Wires rise through the middle of a robot's turning base, and a fixed tube must keep them apart from the grease and gears around it. Heights count upward from the underside of the base's deck, where the tube enters a 50 mm bore with a 2 mm O-ring at its mouth and is held from below by four M4 screws on a 64 mm circle; a sleeve with a 53 mm bore spins round it at about 860 rpm, and the lip of a 50 mm shaft seal, turning at up to 27 rpm, runs on it at 147 mm. Inside goes a plastic liner of 41.7 mm, whose own flange is held under the tube by two more M4 screws on the same circle, and the yearly need is 600.

The seal decides most of this piece. Its lip needs a smooth, round surface, so the tube is C45, turned from hollow bar and ground outside to 49.96 mm. That fits the 50 mm bore and leaves about 1.5 mm to the spinning sleeve.

The tube stands 156 mm above the deck's underside. Its last 5 mm taper by 2 mm in radius, so the seal's lip opens as it slides on; the full diameter lasts to 151 mm, 4 mm past the lip. A bore of 42 mm takes the liner with 0.3 mm of play and leaves a wall of 4 mm.

The flange, 76 mm across and 4 mm thick, shuts the O-ring in from below. It has four 4.5 mm holes for its own screws and, between them, two tapped M4 holes for the liner. Chamfers of 1 mm at both ends of the bore keep edges off the liner.

The model, in build123d:

```python
"""Cable tube."""

import math
from typing import NamedTuple
from build123d import *

X, Y, Z = Vector(1, 0, 0), Vector(0, 1, 0), Vector(0, 0, 1)
CUT = Mode.SUBTRACT


class Holes(NamedTuple):
    """Like holes at points of a face whose z points out of the metal."""
    face: Plane
    points: list
    d: float
    depth: float
    kind: str = "tap"  # tap, drill or ream
    through: bool = False


class Seat(NamedTuple):
    """Round machined recesses or spot faces, from their floor upward."""
    floor: Plane
    d: float
    height: float
    points: tuple = ((0, 0),)


class Flat(NamedTuple):
    """A milled face: all above it goes, over length (its x) by width."""
    floor: Plane
    length: float
    width: float
    height: float


class Pocket(NamedTuple):
    """A milled recess of any outline, from its floor upward."""
    floor: Plane
    sketch: Face
    height: float


class Groove(NamedTuple):
    """A ring groove in a face, from its floor upward; d is that of its middle."""
    floor: Plane
    d: float
    width: float
    height: float


class Gallery(NamedTuple):
    """A pocket under a reducer's carrier; the window of its gasket leads grease from a hole at the tip to the carrier's bore."""
    floor: Plane
    radius: float
    tip: tuple
    bore: float


def facing(at, way, along=None):
    """The plane at a point whose z points the given way."""
    return Plane(at, x_dir=along or (Y if abs(way.X) > 0.99 else X), z_dir=way)


def ring(circle, count, start=0):
    """Points evenly spaced on a bolt circle."""
    return [polar(circle / 2, start + 360 * k / count) for k in range(count)]


def polar(radius, angle):
    return radius * math.cos(math.radians(angle)), radius * math.sin(math.radians(angle))


def clearance(face, points, screw, grip):
    return Holes(face, points, CLEAR[screw], grip, "drill", True)


PITCH = {3: 0.5, 4: 0.7, 5: 0.8, 6: 1, 8: 1.25, 10: 1.5, 12: 1.75}
TAP_DRILL = {3: 2.5, 4: 3.3, 5: 4.2, 6: 5, 8: 6.8, 10: 8.5, 12: 10.2}
CLEAR = {3: 3.4, 4: 4.5, 5: 5.5, 6: 6.6, 8: 9, 10: 11, 12: 13.5}
RUN_OUT = 2.5  # pitches drilled past a blind thread
POINT = 0.3  # length of a drill's point, in diameters
LEAD = 0.5  # lead-in chamfer
SEAL_LEAD = (2, 5)  # depth and length of the cone that opens a seal's lip, DIN 3760
FIT = 0.04
GALLERY_DEPTH = 1.6
GALLERY_TIP_R = 9
DECK_UNDER = 150
TUBE_D, TUBE_BORE, TUBE_FLANGE_D, TUBE_FLANGE, TUBE_CIRCLE, TUBE_TOP = 50, 42, 76, 4, 64, 306
DECK = facing((0, 0, DECK_UNDER), -Z)
TUBE_HOLES = Holes(DECK, ring(TUBE_CIRCLE, 4, 45), 4, 11)


def outline(points):
    """A closed sketch through points; a third number rounds that corner."""
    with BuildSketch() as sketch:
        Polygon(*[p[:2] for p in points], align=None)
        for u, v, radius in (p for p in points if len(p) == 3):
            fillet(sketch.vertices().sort_by_distance((u, v, 0))[0], radius)
    return sketch.face()


def oblong(length, width, radius=0, at=(0, 0)):
    corners = [(at[0] + a * length / 2, at[1] + b * width / 2) for a, b in ((-1, -1), (1, -1), (1, 1), (-1, 1))]
    return outline([(*p, radius) if radius else p for p in corners])


def disc(radius, at=(0, 0)):
    return Face(Wire.make_circle(radius, Plane((*at, 0))))


def arcs(points):
    """A closed sketch of arcs: end, middle, end, middle...; no middle gives a straight line."""
    spans = zip(points[::2], points[1::2], points[2::2] + points[:1])
    return Face(Wire([Edge.make_line(a, b) if middle is None else Edge.make_three_point_arc(a, middle, b) for a, middle, b in spans]))


def teardrop(radius, tip, tip_radius):
    """Two circles joined by their tangents, the first on the origin."""
    tip = Vector(tip)
    way = tip.normalized()
    left, right = (way.rotate(Axis.Z, s * math.degrees(math.acos((radius - tip_radius) / tip.length))) for s in (1, -1))
    return arcs([left * radius, -way * radius, right * radius, None,
                 tip + right * tip_radius, tip + way * tip_radius, tip + left * tip_radius, None])


def turned(plane, profile, mode=Mode.ADD):
    """Revolves a profile of (radius, height) about the plane's z."""
    section = Plane(plane.origin, x_dir=plane.x_dir, z_dir=-plane.y_dir)
    return revolve(section * outline(profile), Axis(plane.origin, plane.z_dir), mode=mode)


def raised(plane, sketch, low, high, mode=Mode.ADD):
    return extrude(plane.offset(low) * sketch, high - low, dir=plane.z_dir, mode=mode)


def machine(*features):
    """Cuts flats, seats, grooves, pockets, galleries and holes out of the piece in hand."""
    cuts = []
    for f in features:
        with BuildPart(mode=Mode.PRIVATE) as tool:
            if isinstance(f, Flat):
                raised(Plane.XY, oblong(f.length, f.width, max(min(f.length, f.width, 20) / 2 - 1, 1)), 0, f.height)
            elif isinstance(f, Seat):
                raised(Plane.XY, disc(f.d / 2), 0, f.height)
            elif isinstance(f, Groove):
                raised(Plane.XY, disc((f.d + f.width) / 2) - disc((f.d - f.width) / 2), 0, f.height)
            elif isinstance(f, Pocket):
                raised(Plane.XY, f.sketch, 0, f.height)
            elif isinstance(f, Gallery):
                raised(Plane.XY, teardrop(f.radius, f.tip, GALLERY_TIP_R), 0, GALLERY_DEPTH)
            else:
                turned(Plane.XY, hole_profile(f))
        cuts += [f[0].location * Pos(*p) * tool.part.solid() for p in getattr(f, "points", [(0, 0)])]
    add(cuts, mode=CUT)


def drilled(holes):
    """Diameter and full depth of the drill that goes first."""
    if holes.kind == "tap":
        return TAP_DRILL[holes.d], holes.depth + RUN_OUT * PITCH[holes.d]
    return (round(holes.d - (0.2 if holes.d <= 13 else 0.5), 1), holes.depth + 1) if holes.kind == "ream" else (holes.d, holes.depth)


def hole_profile(holes):
    d, depth = drilled(holes)
    mouth = [(0, 1), (holes.d / 2, 1), (holes.d / 2, -holes.depth)]
    if holes.through:
        return mouth + [(0, -holes.depth)]
    core = [(d / 2, -holes.depth), (d / 2, -depth)] if d < holes.d else []
    return mouth + core + [(0, -depth - POINT * d)]


def lathe_work(profile, belled=False):
    """Outside and bore, each from the bottom up; a belled bore has radii in place of its two chamfers."""
    outside, bore = profile
    if belled:
        low, high = ((r, z, mouth - r) for (mouth, z), (r, _) in (bore[:2], bore[:-3:-1]))
        bore = [low, *bore[2:-2], high]
    turned(facing((0, 0, 0), Z, -X), outside + bore[::-1])


def steps(low, *lands, lead=LEAD):
    """A stepped profile from low up through (diameter, top) lands, chamfered at both ends; a bore's lead is negative."""
    points = []
    for d, top in lands:
        points += [(d / 2, low), (d / 2, top)]
        low = top
    (r0, z0), (r1, z1) = points[0], points[-1]
    return [(r0 - lead, z0), (r0, z0 + abs(lead)), *points[1:-1], (r1, z1 - abs(lead)), (r1 - lead, z1)]


TUBE_LENGTH = TUBE_TOP - DECK_UNDER
CABLE_TUBE = (steps(-TUBE_FLANGE, (TUBE_FLANGE_D, 0), (TUBE_D - FIT, TUBE_LENGTH), lead=1)[:-2]
              + [((TUBE_D - FIT) / 2, TUBE_LENGTH - SEAL_LEAD[1]), (TUBE_D / 2 - SEAL_LEAD[0], TUBE_LENGTH)],
              steps(-TUBE_FLANGE, (TUBE_BORE, TUBE_LENGTH), lead=-1))
CABLE_TUBE_HOLES = clearance(facing((0, 0, -TUBE_FLANGE), -Z), TUBE_HOLES.points, 4, TUBE_FLANGE)
LINER_THREADS = Holes(CABLE_TUBE_HOLES.face, ring(TUBE_CIRCLE, 2), 4, TUBE_FLANGE, through=True)

with BuildPart() as part:
    lathe_work(CABLE_TUBE)
    machine(CABLE_TUBE_HOLES, LINER_THREADS)

result = part.part
```
